A rescue robot swings its flippers in pairs, one at each end of a cross shaft. Design that shaft. Positions are from the robot's middle.

- Flipper bosses: bore 20 mm, from 214 to 241 on both sides, each with two opposite 6 mm parallel keys. Both flippers must point the same way.
- Drive boss: bore 20 mm, from 25 to 71 on one side only, also with two opposite 6 mm keys.
- Bearings of 20 mm bore: centred at 84, 111.5 and 208.5 on both sides.
- Spacers and an encoder ring fill the gaps. An M6 screw with a cap at each end must draw the whole stack tight.
- Torque: up to 140 N m, when a clutch slips in a fall; one flipper may take it all.
- Bending in the same fall: 505 N at 216 on one side, from the flipper's tip 277 mm out, and 2,880 N at 62 on the drive boss's side, where a chain pulls on a sprocket of 97 mm pitch diameter.
- Dust and grit.
- Four a year.

Every neighbour has a 20 mm bore and slides on from an end, so one plain diameter does the whole job. I saw it from hardened shaft steel that is already ground to size. Only the ends and the key seats are left to machine, with carbide cutters where the skin is hard.

It is 481 mm long, 0.5 mm short of the bosses at each end, so the M6 screws pull on the stack and not on the shaft. The ends have 1 mm chamfers and threads 16 mm deep.

Two rows of seats, 6 wide and 3.5 deep, lie opposite each other. They are 25 mm long for the flippers and 45 for the drive. Cutting all three of a row at one setting lines the flippers up.

With both seats the torsional modulus is about 1,285 mm³: 140,000 / 1,285 = 109 MPa. Bending at the hull's bearing is 505 × 132 = 67 N m, or 85 MPa. The drive boss's section has it worse: 67 × 146 / 168 = 58 N m of that is left there, and the chain adds 2,880 × 22 × 146 / 168 = 55 N m at right angles, together 80 N m. On about 500 mm³ that is 160 MPa, and with the torsion √(160² + 3 × 109²) = 247 MPa. The steel's soft core yields at about 340 MPa, so the shaft holds. A 25 mm key bears on 19 mm: 7,000 / (19 × 2.5) = 147 MPa.

CAD program (OpenSCAD, mm):

```openscad
// Flipper shaft.

$fn = 96;

PITCH = 1;  // ISO metric, M6
KEY_SIDE = 6;  // DIN 6885, for a 20 mm shaft
KEY_SUNK = 3.5;  // the key seat's depth in the shaft
SPROCKET_T = 6;
FLIPPER_Y = 216;
FLIPPER_DRIVE_Y = 62;
AXLE_D = 20;
BOSS_T = 6;
BOSS_L = 18;
NOSE_L = 9;
AXLE_KEY_L = 25;
DRIVE_NOSE_L = 28;  // length of the drive boss's inner end
DRIVE_KEY_L = 45;  // length of the drive boss's keys
PLATE_GAP = 26;
CHAMFER = 1;
eps = 0.01;

BOSS_Y = FLIPPER_Y + PLATE_GAP / 2 - BOSS_T;
AXLE_Y = BOSS_Y + BOSS_L;
KEYED_Y = FLIPPER_DRIVE_Y - SPROCKET_T / 2 - BOSS_T;  // where the flange of the drive sprocket's boss begins

OUTER_KEY_Y = BOSS_Y - NOSE_L + AXLE_KEY_L / 2;
DRIVE_KEY_Y = KEYED_Y + (BOSS_L - DRIVE_NOSE_L) / 2;
AXLE_KEYS = [  // middle, length
    [-OUTER_KEY_Y, AXLE_KEY_L],
    [-DRIVE_KEY_Y, DRIVE_KEY_L],
    [OUTER_KEY_Y, AXLE_KEY_L]
];

reach = AXLE_Y - 0.5;  // the end screws draw the stack tight

// A bore down from the origin.
module bore(diameter, depth) {
    translate([0, 0, -depth])
        cylinder(d = diameter, h = depth + eps);
}

// A blind threaded hole; it is drilled three pitches deeper.
module tapped(size, depth) {
    bore(size, depth);
    bore(size - PITCH, depth + 3 * PITCH);
}

// A round bar along Z, centred, with chamfered ends.
module turned(d, half_length, chamfer) {
    r = d / 2;
    rotate_extrude()
        polygon([
            [0, -half_length],
            [r - chamfer, -half_length],
            [r, -half_length + chamfer],
            [r, half_length - chamfer],
            [r - chamfer, half_length],
            [0, half_length]
        ]);
}

// DIN 6885 key seats on the shaft's +X side, cut from the seats' floor outwards.
module key_seats(keys) {
    translate([AXLE_D / 2 - KEY_SUNK, 0, 0])
        rotate([90, 0, 90])
            linear_extrude(AXLE_D)
                for (key = keys)
                    translate([0, key[0]])
                        hull()
                            for (side = [-1, 1])
                                translate([0, side * (key[1] - KEY_SIDE) / 2])
                                    circle(d = KEY_SIDE);
}

difference() {
    turned(AXLE_D, reach, CHAMFER);
    for (turn = [0, 180])
        rotate([0, 0, turn])
            key_seats(AXLE_KEYS);
    for (turn = [0, 180])
        rotate([turn, 0, 0])
            translate([0, 0, reach])
                tapped(6, 16);
}
```
